- Lines the bore of a propeller's magnet ring and turns with it at up to 4000 rpm, in silty sea water at 15 bar. It keeps water off the magnets and is one of the propeller's running surfaces.
- Datum: the rotor's open mouth, z inward.
- Inside it, standing still: a PTFE journal of Ø25 up to z = 3.5, then a can of Ø23 up to z = 17.5. A fixed face lies 0.7 mm outside the mouth.
- Round it: magnets of bore Ø27 from z = 2 to 14, in an iron ring Ø31/Ø34 from z = 1.2 to 15.
- Propeller hub: pocket of Ø34.6 to z = 15.5, then a bore of Ø27 to z = 18.5.
- Resin fills the room round magnets and ring, and must be able to rise out at the mouth from both sides of the iron ring.
- 150 a year.

Only 1 mm of radius lies between journal and magnets, and the wall must not short-circuit the magnets' flux. That calls for a thin, non-magnetic metal that stands sea water: 316, turned.

The bore is Ø25.15, which runs on the Ø25 journal with 0.15 mm of play and clears the can by about 1 mm. The outside is Ø26.8. The wall is 0.8 mm, and 0.1 mm is left for resin under the magnets. Bore and outside are cut in one chucking, while the tube is still stiff.

A 1.2 mm flange of Ø34.5 closes the hub's mouth and ends where the iron ring begins. At the other end the tube reaches z = 17, so it enters the hub's Ø27 bore by 1.5 mm. The gap of 0.1 mm round it would let liquid resin through: it is glued there with thick epoxy, which sets before the resin is poured and closes the resin's room.

Four notches, 4 mm wide, cut the flange's rim in to a radius of 14.2 mm. They span the iron ring's edge, so resin shows from inside and outside it.

The part in CadQuery (millimetres):

```python
"""Rotor shield. Covers the magnets' inner faces and turns with them; its mouth runs on the PTFE journal.
The rotor's open mouth, the brief's z = 0, is at z = 25 here; z runs inward in both."""

import cadquery as cq

SHIELD_BORE, SHIELD_D, SHIELD_FLANGE_D, SHIELD_END = 25.15, 26.8, 34.5, 42
IRON_START = 26.2
VENTS = 4
VENT_W = 4
VENT_R = 16.2
PROP_START = 25


def half_section(*corners):
    """Half the section of a turned piece, from (diameter, z) corners."""
    return cq.Workplane("XZ").polyline([(d / 2, z) for d, z in corners]).close()


def shield_vents():
    """Notches in the flange's rim; each opens the rooms inside and outside the rotor's ring."""
    return (
        cq.Workplane("XY", origin=(0, 0, PROP_START))
        .polarArray(VENT_R + VENT_W / 2, 0.5 * 360 / VENTS, 360, VENTS)
        .slot2D(2 * VENT_W, VENT_W)
        .extrude(IRON_START - PROP_START)
    )


result = (
    half_section(
        (SHIELD_BORE, PROP_START),
        (SHIELD_FLANGE_D, PROP_START),
        (SHIELD_FLANGE_D, IRON_START),
        (SHIELD_D, IRON_START),
        (SHIELD_D, SHIELD_END),
        (SHIELD_BORE, SHIELD_END),
    )
    .revolve(360, (0, 0, 0), (0, 1, 0))
    .faces("<Z")
    .edges(cq.selectors.RadiusNthSelector(0))
    .chamfer(0.3)
    .cut(shield_vents())
)
```
